Two ball bearings in a drone's motor sit one above the other in a plain bore. This part keeps their outer rings apart.

- The bearings are 6900: 10 mm bore, 22 mm outside, 6 mm wide. The faces that look at each other are 16 mm apart.
- The housing's bore is 21.98 mm. Everything goes in from one end: a bearing, this part, then the second bearing.
- A 13 mm sleeve of the same length turns with the shaft inside it; the shaft's end screw clamps it between the inner rings. Nothing may rub on the sleeve or on the bearings' seals and inner rings.
- It passes on part of the propeller's pull, 100 N at the most.
- We need 1,200 a year.

Only the outer rings may be touched, so this is a thin tube: 21.8 mm outside, 19 mm inside and 16 mm long. It drops into the 21.98 mm bore with 0.18 mm to spare and needs no press. The 1.4 mm wall stays out near the rims of the bearings, and the turning sleeve has 3 mm of air all round.

Its end area is 90 mm², so even the full 100 N makes little more than 1 MPa. Strength doesn't decide the material; 6061 is light and quick to turn and part off from tube.

The length matters most. It must match the inner sleeve, or the shaft's end screw would load the balls endwise, so the sleeve is faced to the length of this part.

The model, in CadQuery:

```python
"""Bearing spacer."""

import cadquery as cq

PILOT_H = 1.5
MOTOR_BEARING = (10, 13.8, 22, 6)  # 6900: bore, inner ring, outside, width
UPPER_BEARING_Z = 20.5

SPACER_Z = MOTOR_BEARING[3] - PILOT_H
SPACER_D, SPACER_BORE, SPACER_L = 21.8, 19, UPPER_BEARING_Z - SPACER_Z

spacer = (
    cq.Workplane("XY")
    .circle(SPACER_D / 2)
    .circle(SPACER_BORE / 2)
    .extrude(SPACER_L)
)

result = spacer
```
